The job is the pinion on a small 5 V motor, which drives a cleaning robot's corner brush through three gear stages, 39:1 in all.

Distances are from the motor's face. The shaft is 2 mm thick and 7 mm long, with a flat 0.7 mm from its axis that begins at 2.3 mm. The mating wheel has 40 teeth, module 0.5, 20° and a profile shift of −0.3. It lies 13 mm away and spans 2.7 to 5.5 mm. The stage ratio is 40:12. A fixed hollow post surrounds the shaft's end and begins at 6.1 mm.

The brush stalls at 0.06 N m; normal motor speed is about 4,700 rpm, in grease. It must go on by hand, as pressing would load the motor's bearings. We build 60,000 robots a year with one each.

Each stage loses about 10% to friction, so 0.9³ = 0.73 of the torque gets through. Even at a stall the motor gives only 0.06 / (39 × 0.73) = 2.1 mN m, which is 0.7 N at the teeth. Metal isn't needed; moulded acetal is strong enough, quiet and comes out finished.

Twelve teeth of module 0.5 would normally be undercut at the root. A profile shift of +0.3 is just over the (17 − 12) / 17 = 0.29 that prevents it, and it matches the wheel's −0.3, so the distance stays at 13 mm.

The bore copies the shaft's D shape with 0.04 mm of play. It slides on by hand and the flat turns it. About 1.5 mm of material remains between bore and tooth roots.

The pinion is 3.5 mm long. It starts where the flat begins, which stops it toward the motor, and ends at 5.8 mm, 0.3 mm before the post. So it can't come off, and it covers the wheel's full width wherever it floats in that gap.

CAD program (OpenSCAD, mm):

```openscad
// Side pinion. Its origin lies on its end toward the motor, 2.3 mm from the motor's face, and z points away from the motor.

$fn = 96;
eps = 0.01;

// shift and backlash in modules
PINION_TEETH = 12;
SHIFT = 0.3;
BACKLASH = 0.07;
PINION_PLAY = 0.02;
SHAFT_FLAT = 0.3;
SIDE_LEVEL = 3.5;
SIDE_MOTOR = [24.4, 12.3, 2, 7, 6, 1.2, 17, 2];

shaft = SIDE_MOTOR[2];
width = SIDE_LEVEL;
play = 2 * PINION_PLAY;

function polar(radius, angle) = radius * [cos(angle), sin(angle)];

function turned(p, angle) =
    [p.x * cos(angle) - p.y * sin(angle), p.x * sin(angle) + p.y * cos(angle)];

// Centre of the circle through three points.
function centre(a, b, c) =
    let (d = 2 * (a.x * (b.y - c.y) + b.x * (c.y - a.y) + c.x * (a.y - b.y)))
    [(a * a) * (b.y - c.y) + (b * b) * (c.y - a.y) + (c * c) * (a.y - b.y),
     (a * a) * (c.x - b.x) + (b * b) * (a.x - c.x) + (c * c) * (b.x - a.x)] / d;

// Points of the arc from a through b to c, which must not cross the -x direction from its centre.
function arc(a, b, c, steps = 12) =
    let (
        m = centre(a, b, c),
        from = atan2(a.y - m.y, a.x - m.x),
        to = atan2(c.y - m.y, c.x - m.x)
    )
    [for (i = [0:steps]) m + polar(norm(a - m), from + (to - from) * i / steps)];

// Involute teeth of 20 degrees, with a tooth on +x.
module teeth(module_size, count, shift) {
    pitch = module_size * count / 2;
    base = pitch * cos(20);
    tip = pitch + module_size * (1 + shift);
    root = pitch - module_size * (1.25 - shift);
    foot = max(root, base);
    step = 360 / count;

    function involute(r) = tan(acos(base / r)) * 180 / PI - acos(base / r);
    function half(r) =
        (90 + (2 * shift * tan(20) - BACKLASH) * 180 / PI) / count + involute(pitch) - involute(r);

    flank = concat(
        foot > root ? [polar(root, half(foot))] : [],
        arc(polar(foot, half(foot)),
            polar((foot + tip) / 2, half((foot + tip) / 2)),
            polar(tip, half(tip)))
    );
    last = len(flank) - 1;
    tooth = concat(
        [for (p = flank) [p.x, -p.y]],
        [for (i = [0:last]) flank[last - i]]
    );

    polygon([for (k = [0:count - 1]) for (p = tooth) turned(p, k * step)]);
}

// The section of a motor's D shaft.
module flatted(shaft, play = 0) {
    difference() {
        circle(d = shaft + play);
        translate([shaft / 2 - SHAFT_FLAT + play / 2, -shaft])
            square([shaft, 2 * shaft]);
    }
}

difference() {
    linear_extrude(width)
        teeth(0.5, PINION_TEETH, SHIFT);
    translate([0, 0, -eps])
        linear_extrude(width + 2 * eps)
            flatted(shaft, play);
}
```
